- Three of these set the distance between a brake's magnet and its fixed plate, and guide the armature that slides between them.
- Stack from magnet to plate: air gap 0.25 mm, armature 7.8, lined disc 4.0, together 12.05 mm.
- A shim ring of 5 x 10 mm, normally 0.5 thick, lies between spacer and plate for adjustment.
- An M5 screw passes through and is tightened to about 6 kN.
- Armature holes: 10 mm.
- Side load: up to 310 N each, from 63 N m at radius 68 mm.
- The piece touches the magnet's pole face and must not carry flux to the armature.
- 9,000 a year.

A magnetic spacer would lead flux round the air gap into the armature's holes and drag on it. So it is turned from 303 stainless bar, which is barely magnetic and cuts freely.

Length is what matters. The stack of 12.05 mm, less the 0.5 mm shim, gives 11.55 mm, and both ends are ground to it. Any error would go straight into a gap of 0.25 mm.

The outside is 9.85 mm, which leaves 0.15 mm in the armature's holes for free sliding. The bore is 5.3 mm for the M5 screw. The wall between them has a section of 54 mm², so 6 kN presses it with about 110 MPa, which it bears without shortening for good. The side load of 310 N stays below the friction that the screw gives, about 6,000 × 0.15 = 900 N.

The part in CadQuery (millimetres):

```python
"""Brake spacer."""

import cadquery as cq

FLANGE_T = 20
FRAME_X, FRAME_L = FLANGE_T, 135
BRACKET_X, BRACKET_L = FRAME_X + FRAME_L, 29.5
COVER_X = BRACKET_X + BRACKET_L
COVER_L = 43.5
COVER_WALL = 5
YOKE_L = 21
AIR_GAP = 0.25
ARMATURE_T = 7.8
DISC_T = 2
LINING_T = 1
SPACER_HOLE = 10
SPACER_BORE = 5.3
SPACER_PLAY = 0.15
SHIM = (5, 10, 0.5)  # picked from 0.1 to 1 to set the air gap, and changed for a thinner one when it has worn to 0.4
YOKE_X = COVER_X + COVER_L - COVER_WALL - YOKE_L
ARMATURE_X = YOKE_X - AIR_GAP - ARMATURE_T
DISC_X = ARMATURE_X - LINING_T - DISC_T
SHIM_X = DISC_X - LINING_T
SPACER_X = SHIM_X + SHIM[2]

bore = SPACER_BORE
outside = SPACER_HOLE - SPACER_PLAY
height = YOKE_X - SPACER_X

result = cq.Workplane("XY").circle(outside / 2).circle(bore / 2).extrude(height)
```
